One thumb must open and shut the lid of a pool robot with this piece. It swings between two ears of the lid, 56.6 mm apart, on a 3 mm pin. A knurl in the pin's middle, 3.25 mm over its crests, holds the pin fast in this piece, and its ends turn in 3.3 mm holes in the ears. The lid and the body's nose share one face, which lies 4.4 mm behind the pin's axis, measured square to the face. It falls away forward at 25 degrees from upright, with a thumb hollow 2.8 mm deep about 40 mm below the axis. A slot in the nose, 32.8 mm wide and 8.2 mm high, has its upper edge 17.8 mm below the axis. Inside it, two ribs with inner faces 29.8 mm apart end 8.3 mm behind the axis, and can be snapped behind.

Shut, it holds the lid down against a 50 N pull. Open, it swings about 100 degrees and stops against the lid. It is used daily in chlorinated water; 30,000 are made a year.

Two jobs are kept apart: a stiff tongue holds the lid down, and two springy pawls only keep the latch shut. Acetal suits both, as it springs well and does not swell in water.

The tongue is 20 mm wide and 2.6 mm thick and reaches under the slot's upper edge. With 50 N at its tip, 5.4 mm out, it sees about 12 MPa.

Each pawl is 2.2 mm thick and free over about 13 mm. Its 1 mm barb bends it by 1.5 x 2.2 x 1/13² = 2% strain.

The blade is 2.5 mm thick and follows the nose. A hollow dome at its lower end lies over the thumb hollow, so a finger gets behind it. A heel at the pivot meets the lid and ends the swing. The mould needs two slides, one from each side: each carries a pin for half of the bore and a block that forms the back of one barb.

The part in CadQuery (millimetres):

```python
"""Latch, drawn shut. x runs along the pin, y back into the body, z up; the pin's axis lies at y = -148.3, z = 151.5."""

import math
import cadquery as cq

THIN = 2.5
DRAFT = 0.6
FAR = 400
RIGHT = (1, 0, 0)
BACK = (0, 1, 0)
UP = (0, 0, 1)
PIVOT = (-148.3, 151.5)
PIN_D = 3
KNUCKLE = 4
LATCH_W = 56
LATCH_KNEE = 139
LATCH_TIP = 107
NOSE_LEAN = 25
LATCH_HEEL = (-1.8, 4.9)
CATCH_Z, CATCH_W, CATCH_T = 133.5, 20, 2.6  # the tongue that holds the lid down
PAWL_X = 14.9
PAWL_Y = -140
PAWL_Z = 131
PAWL_T = 2.2
PAWL_H = 3.6
PAWL_BARB = 1
DOME_R = 24
DOME_H = 5.5


def lean(length, angle=DRAFT):
    return length * math.tan(math.radians(angle))


def polar(r, angle, centre=(0, 0)):
    return centre[0] + r * math.cos(math.radians(angle)), centre[1] + r * math.sin(math.radians(angle))


def pad(at, w, h, length, draft=DRAFT):
    """A rectangular rib, w by h at its start, that narrows towards the back."""
    return cq.Workplane(cq.Plane(at, RIGHT, BACK)).rect(w, h).extrude(length, taper=draft)


def nose(z, proud=0.0):
    """The place (y, z) on the middle of the nose at height z, moved out square to it."""
    return polar(proud, 180 - NOSE_LEAN, (-149.3 - lean(LATCH_KNEE - z, NOSE_LEAN), z))


def latch_face():
    """The tip and the knee of the latch's outer face, as (y, z)."""
    face, tip = PIVOT[0] - KNUCKLE, nose(LATCH_TIP, THIN + 0.1)
    return tip, (face, tip[1] + (face - tip[0]) / math.tan(math.radians(NOSE_LEAN)))


def latch_dome(depth=0.0):
    centre = (0, *nose(LATCH_TIP - 2, THIN + DOME_H - DOME_R))
    return cq.Workplane(cq.Plane(centre, BACK, UP)).sphere(DOME_R - depth)


(tip, knee), thick = latch_face(), THIN / math.cos(math.radians(NOSE_LEAN))
face = knee[0]
heel = (PIVOT[0] + LATCH_HEEL[0], PIVOT[1] + LATCH_HEEL[1])
latch = (
    cq.Workplane("YZ")
    .moveTo(*tip)
    .lineTo(tip[0] + thick, tip[1])
    .lineTo(face + THIN, knee[1] - 0.55)
    .lineTo(face + THIN, PIVOT[1] - KNUCKLE - 1.5)
    .lineTo(*polar(KNUCKLE, -60, PIVOT))
    .threePointArc(polar(KNUCKLE, 0, PIVOT), polar(KNUCKLE, 75, PIVOT))
    # its square head, whose heel stops it on the lid
    .lineTo(*heel)
    .lineTo(face + 0.7, heel[1] - 0.2)
    .lineTo(face, heel[1] - 1)
    .lineTo(*knee)
    .close()
    .moveTo(*PIVOT)
    .circle(PIN_D / 2)
    .extrude(LATCH_W / 2, both=True)
)
latch = latch.faces("<Z").edges("|Y").fillet(5)

outside = (
    cq.Workplane("YZ")
    .moveTo(tip[0] + 1, tip[1])
    .lineTo(face + 1, knee[1])
    .lineTo(-FAR, knee[1])
    .lineTo(-FAR, tip[1] + lean(FAR + tip[0], 1))
    .close()
    .extrude(FAR, both=True)
)
latch = latch.union(latch_dome().intersect(outside)).cut(latch_dome(THIN))

tongue = CATCH_Z - 0.2 - CATCH_T / 2
latch = latch.union(pad((0, nose(tongue)[0] - 1.5, tongue), CATCH_W, CATCH_T, 7, draft=1))

root = nose(PAWL_Z)[0] - 1.5 - PAWL_Y
pawl = [(-PAWL_T, root), (0, root), (0, 0), (PAWL_BARB, 1.2), (PAWL_BARB - 0.05, 1.7), (-0.4, 4.2), (0.25 - PAWL_T, 4.2)]
arm = (
    cq.Workplane("XY", origin=(PAWL_X, PAWL_Y, PAWL_Z))
    .polyline(pawl)
    .close()
    .extrude(PAWL_H, both=True)
    .intersect(pad((0, PAWL_Y + root, PAWL_Z), LATCH_W, PAWL_H, 5 - root))
)
latch = latch.union(arm).union(arm.mirror("YZ"))

result = latch
```
